This housing holds the hip's bevel gears at the top of an exoskeleton's thigh and joins the drive to the thigh frame. Positions are from the hip axis: x outward, y fore and aft, z up.

- Wearer's side: a flat plate against x = -12, held by four M4 screws at y = ±33.5, z = 0 and y = ±12, z = -33.
- Hip shaft: its 32 × 7 mm bearing starts at x = -10.5; the bevel wheel, 55 mm across, lies at x = 1 to 9.
- A separate lid closes the outer side and carries the shaft's second bearing, so it must be located exactly.
- Reducer below: 54 mm square, face at z = -37, axis at x = 17, 28 mm pilot, four M4 screws at ±22 mm. Its pinion reaches up to z = -19.
- Frame rails lie on y = ±27, with M4 screws at x = 6 and 28, z = -33.
- A 6 mm pin on a 23 mm radius reaches in to x = -6. Stop it about 69° either side of straight down, at 41 Nm.
- 120 a year, the same for both legs.

Two bearings, a gear pair and a reducer must line up, and 120 a year does not pay for a casting tool. The case is therefore milled from 6061-T6.

It is 34 mm deep, with a 56 mm cavity for the wheel and the bearing seat bored below it from the same side. Posts at front and rear take four M4 screws and two 3 mm dowels; the dowels locate the lid and with it the second bearing.

A 28 mm bore from below takes the reducer's pilot and, 16 mm deep, admits the pinion. The 8 mm wall round it reaches out to x = 44, so that all four reducer screws find thread.

The stop is an arc slot, 6.4 mm wide and 6.5 deep, in the plate side. At 41 Nm the pin presses with 1.8 kN over 6 × 6 mm, about 50 MPa. The case is symmetrical fore and aft, so it fits either leg.

The part in CadQuery (millimetres):

```python
"""Hip case."""

import math

import cadquery as cq

HIP_RANGE = (-30, 105)
OVERRUN = 1
LEAD_IN = 0.4
PIN_PRESS = 0.02
PITCH = {3: 0.5, 4: 0.7, 5: 0.8, 6: 1.0}
SHEET = 2
BACK = -14
FLOOR = BACK + SHEET
MOTOR_X = 17
MOTOR_SQUARE = 54
TIE = 22
OUT_PILOT = 28
OUT_SHOULDER = 3
PINION_Z = (19, 28)
SPUR_FACE = 15
CAVITY_D = 56
HIP_FACE, HIP_WALL, HIP_FLOOR, HIP_BEARING_X, PINION_BAY = -(PINION_Z[0] + SPUR_FACE + OUT_SHOULDER), 8, 0, -10.5, 16
POST_Y, POST_HALF, POST_X, POST_PITCH = 39, 11, 22, 6.5
POST_MID = (CAVITY_D / 2 + POST_Y) / 2
HIP_CASE_HALF = [(MOTOR_SQUARE / 2, HIP_FACE), (MOTOR_SQUARE / 2, -24), (POST_Y, -POST_HALF), (POST_Y, POST_HALF), (13, 31)]
HIP_CASE_SCREWS = [(s * y, z) for s in (-1, 1) for y, z in ((POST_MID, 0), (12, HIP_FACE + HIP_WALL / 2))]
STOP_R = 23
STOP_SLOT = 6.4
STOP_DEPTH = 6.5
STOP_HALF = (HIP_RANGE[1] - HIP_RANGE[0]) / 2 + OVERRUN
RAIL_SCREW_X = (6, 28)


def tapped(part, plane, places, m, depth):
    """A blind thread, drilled three pitches deeper."""
    return (
        part.copyWorkplane(cq.Workplane(plane))
        .pushPoints(places)
        .hole(m, depth)
        .pushPoints(places)
        .hole(m - PITCH[m], depth + 3 * PITCH[m])
    )


def polar(r, angle):
    return r * math.cos(math.radians(angle)), r * math.sin(math.radians(angle))


TIE_HOLES = [(x, y) for x in (-TIE, TIE) for y in (-TIE, TIE)]
TIE_THREADS = [(MOTOR_X + x, y) for x, y in TIE_HOLES]
POST_SCREWS = [(y, z) for y in (-POST_MID, POST_MID) for z in (-POST_PITCH, POST_PITCH)]
POST_DOWELS = [(-POST_MID, 0), (POST_MID, 0)]

# Planes facing out of the part
post_face = cq.Plane(origin=(POST_X, 0, 0), xDir=(0, 1, 0), normal=(1, 0, 0))
back_face = cq.Plane(origin=(FLOOR, 0, 0), xDir=(0, -1, 0), normal=(-1, 0, 0))
motor_face = cq.Plane(origin=(0, 0, HIP_FACE), xDir=(1, 0, 0), normal=(0, 0, -1))

case = (
    cq.Workplane("YZ", origin=(FLOOR, 0, 0))
    .polyline(HIP_CASE_HALF + [(-y, z) for y, z in HIP_CASE_HALF[::-1]])
    .close()
    .extrude(POST_X - FLOOR)
)
case = case.edges("|X").edges(
    cq.selectors.BoxSelector((FLOOR, -POST_Y, HIP_FACE + 1), (POST_X, POST_Y, -POST_HALF - 1))
).fillet(9)
case = case.edges("|X").edges(">Z").fillet(20)

motor_wall = (
    cq.Workplane(post_face)
    .center(0, HIP_FACE + HIP_WALL / 2)
    .rect(MOTOR_SQUARE, HIP_WALL)
    .extrude(MOTOR_X + MOTOR_SQUARE / 2 - POST_X)
)
case = case.union(motor_wall)

# Cavity, 6804 seat and the opening behind it
cavity = (
    cq.Workplane("XY")
    .polyline([
        (POST_X, 0),
        (POST_X, CAVITY_D / 2),
        (HIP_FLOOR, CAVITY_D / 2),
        (HIP_FLOOR, 16 + LEAD_IN),
        (HIP_FLOOR - LEAD_IN, 16),
        (HIP_BEARING_X, 16),
        (HIP_BEARING_X, 14),
        (FLOOR, 14),
        (FLOOR, 0),
    ])
    .close()
    .revolve(360, (0, 0, 0), (1, 0, 0))
)
case = case.cut(cavity)

case = (
    case.copyWorkplane(cq.Workplane(motor_face))
    .pushPoints([(MOTOR_X, 0)])
    .cskHole(OUT_PILOT, OUT_PILOT + 2 * LEAD_IN, 90, PINION_BAY)
)

inner, outer = STOP_R - STOP_SLOT / 2, STOP_R + STOP_SLOT / 2
start, end = -90 - STOP_HALF, -90 + STOP_HALF
stop_slot = (
    cq.Workplane("YZ", origin=(FLOOR, 0, 0))
    .moveTo(*polar(outer, start))
    .threePointArc((0, -outer), polar(outer, end))
    .threePointArc(
        tuple(a + b for a, b in zip(polar(STOP_R, end), polar(STOP_SLOT / 2, end + 90))),
        polar(inner, end),
    )
    .threePointArc((0, -inner), polar(inner, start))
    .threePointArc(
        tuple(a + b for a, b in zip(polar(STOP_R, start), polar(STOP_SLOT / 2, start - 90))),
        polar(outer, start),
    )
    .close()
    .extrude(STOP_DEPTH)
)
case = case.cut(stop_slot)

case = tapped(case, motor_face, TIE_THREADS, 4, 10.5)
case = tapped(case, post_face, POST_SCREWS, 4, 9.5)
case = case.copyWorkplane(cq.Workplane(post_face)).pushPoints(POST_DOWELS).hole(3 - PIN_PRESS, 7.5)
case = tapped(case, back_face, HIP_CASE_SCREWS, 4, 7.5)
for s in (-1, 1):
    rail_side = cq.Plane(
        origin=(0, s * MOTOR_SQUARE / 2, HIP_FACE + HIP_WALL / 2), xDir=(1, 0, 0), normal=(0, s, 0)
    )
    case = tapped(case, rail_side, [(x, 0) for x in RAIL_SCREW_X], 4, 7.5)

result = case
```
